Staff open this door low on a robot's left side to reach the roller belts. With x forward, y left and z up from the floor under the robot's middle, the opening runs from x -50 to 170.6 and up to z 115, and is open below. The side around it is bowed to a 2,500 mm radius, about 270 mm from the middle, and leans in by 1 degree upward. A vertical 3 mm pin at (-37.5, 261.5) is held below z 33.9 and above z 113.1. A magnet, 8 mm across, faces outward at (68, 262.5, 104), and a bumper ahead of the opening can move back 2 mm. The door must open 90 degrees, and meets splashes and shoes. Number a year: 2,000.

The door has to continue a surface that is curved and leaning, and carry its own hinge, so it is moulded in ABS with a 3 mm wall. It measures 216 x 79 mm, from z 34 to 113, with 8 mm upper corners.

Two lugs inside, one at each end of the pin, have 3.3 mm holes, which let it turn freely. A round seat holds an 8 x 2 mm magnet that meets the robot's own face to face. The pair is both latch and stop, 105 mm from the hinge, so nothing has to snap or wear.

Three low ribs, 80 mm long, stiffen the panel next to the hinge. The gap is 2 mm at the rear and top. At the front it is 2.6 mm, so 0.6 mm remains when the bumper is pushed in.

On its own, the door is too weak for shoes. Its front 100 mm hangs free beyond the magnets, where the wall has no ribs. A push of 50 N on the front edge makes 50 x 100 x 6 / (79 x 3²) = 42 MPa, about where ABS yields, and bends the edge some 60 mm inward: 40 from the free part, and 20 because the panel between pin and magnets bends too. So the edge needs a rest behind it, and the bumper is the piece next to it. The bumper's designer is asked for a lip, 2 mm thick, that reaches 8 mm behind this edge from z 34 to 105, 1.5 mm clear of the door's inner face. The gap is that wide because a knock on the robot's right flank can swing the bumper 0.8 mm outward here. The lip is an undercut, so the bumper's mould needs a lifter. The bumper still lacks this lip, and must get it before the door is made. The door's ribs end at x 55 and leave the wall plain where the lip bears.

A push then moves the edge 3 mm, through the gap and the bumper's play, before the lip holds it. In the lip, 50 N makes 50 x 10.6 x 6 / (71 x 2²) = 11 MPa. Even if the bumper's wall gives another 15 mm, the door sees only 42 x 18 / 60 = 13 MPa. With both ends held, 50 N at mid-length makes 22 MPa.

CAD program (CadQuery, mm):

```python
"""Left door."""

import math
from itertools import accumulate
import cadquery as cq
from cadquery import Edge, Face, Shell, Solid, Vector, Wire

SKIRT_Z = 34
DOOR_Z = 113
WALL = 3
FRONT_R, REAR_R, SIDE_R, STATIONS = 850, 2100, 2500, (8, 8, 5, 6, 6)
BASE = ((34, 298, -284, 270, 110, 100), (173, 296, -284, 267.6, 108, 100))
DOOR_X = (-48, 168)
DOOR_PIN = (-37.5, 261.5)
DOOR_MAGNET = (68, 262.5, 104)


def plan(front, rear, half, r_front, r_rear, inset=0.0):
    """Stations round a plan of tangent arcs: bowed nose, corner, bowed side, corner, bowed tail, and back on the right."""
    side, nose, tail = Vector(0, half - SIDE_R), Vector(front - FRONT_R, 0), Vector(rear + REAR_R, 0)

    def corner(end, big, r, way):
        a, b, span = big - r, SIDE_R - r, side - end
        along, u = (a * a - b * b + span.Length**2) / (2 * span.Length), span.normalized()
        return end + u * along + Vector(-u.y, u.x) * (way * math.sqrt(a * a - along * along))

    a, b = corner(nose, FRONT_R, r_front, 1), corner(tail, REAR_R, r_rear, -1)
    turns = [0, *(math.atan2(v.y, v.x) for v in (a - nose, a - side, b - side, b - tail)), math.pi]
    arcs = zip((nose, a, side, b, tail), (FRONT_R, r_front, SIDE_R, r_rear, REAR_R), turns, turns[1:], STATIONS)
    left = [
        c + Vector(math.cos(t), math.sin(t)) * (r - inset)
        for c, r, t0, t1, n in arcs
        for t in (t0 + (t1 - t0) * k / n for k in range(n))
    ]
    return [*left, Vector(rear + inset, 0), *(Vector(p.x, -p.y) for p in left[:0:-1])]


def between(rows, at):
    """The sizes of two rows, carried straight on to a place."""
    (a, *first), (b, *second) = rows
    return [u + (v - u) * (at - a) / (b - a) for u, v in zip(first, second)]


def course(rows, height, inset=0.0):
    """Stations on a leaning wall at one height."""
    return [Vector(p.x, p.y, height) for p in plan(*between(rows, height), inset)]


def skin(low, high):
    """A solid through two courses of stations: each is a closed, smooth spline in spans of six stations."""
    count, first = len(low), low * 2
    run = [0, *accumulate((b - a).Length for a, b in zip(first, first[1:]))]
    marks = [*range(3, count - 1, 6), count + 3]

    def spans(points):
        whole = Edge.makeSpline(points, periodic=True, parameters=run[: count + 1])._geomAdaptor()
        twice = points * 2

        def way(k):
            return Vector(whole.DN(run[k % count], 1))

        return [
            Edge.makeSpline(twice[a : b + 1], tangents=[way(a), way(b)], parameters=run[a : b + 1], scale=False)
            for a, b in zip(marks, marks[1:])
        ]

    bottom, top = spans(low), spans(high)
    walls = [Face.makeRuledSurface(a, b) for a, b in zip(bottom, top)]
    ends = [Face.makeFromWires(Wire.assembleEdges(ring)) for ring in (bottom, top)]
    return Solid.makeSolid(Shell.makeShell([*walls, *ends]))


def base(inset=0.0):
    return cq.Workplane(obj=skin(course(BASE, -10 - inset, inset), course(BASE, 215 + inset, inset)))


def pin_lug(z, width=10, reach=20, nose=4.5, thick=WALL):
    """A drafted lug that runs from the pin's place out to the wall."""

    def section(at):
        return width + at * 0.035, thick - 0.12 + at * 0.0192

    return (
        cq.Workplane("XZ", origin=(DOOR_PIN[0], DOOR_PIN[1] - nose, z + thick / 2))
        .rect(*section(-nose))
        .workplane(offset=-(nose + reach))
        .rect(*section(reach))
        .loft(ruled=True)
    )


def rib(z):
    return (
        cq.Workplane("XZ", origin=(15, 261, z))
        .rect(80, 1.4)
        .workplane(offset=-9)
        .rect(81, 1.8)
        .loft(ruled=True)
    )


# The front edge needs a lip on the bumper behind it, so the wall is plain there.
door = (
    cq.Workplane(origin=(DOOR_X[0], 220, SKIRT_Z))
    .box(DOOR_X[1] - DOOR_X[0], 80, DOOR_Z - SKIRT_Z, centered=False)
    .edges("|Y and >Z")
    .fillet(8)
    .intersect(base())
    .cut(base(WALL), clean=False)
)

seat = cq.Workplane("XZ", origin=DOOR_MAGNET).circle(11.5 / 2).circle(8.1 / 2).extrude(-5)
ribs = [rib(z) for z in (50, 74, 98)]
limit = base(1.5)
for feature in (pin_lug(SKIRT_Z + 0.1), pin_lug(DOOR_Z - 3.2), seat, *ribs):
    door = door.union(feature.intersect(limit), clean=False)

for z, way in ((SKIRT_Z, 1), (DOOR_Z, -1)):
    hole = cq.Workplane(origin=(*DOOR_PIN, z)).circle(3.3 / 2).extrude(way * 3.4)
    door = door.cut(hole, clean=False)

result = door
```
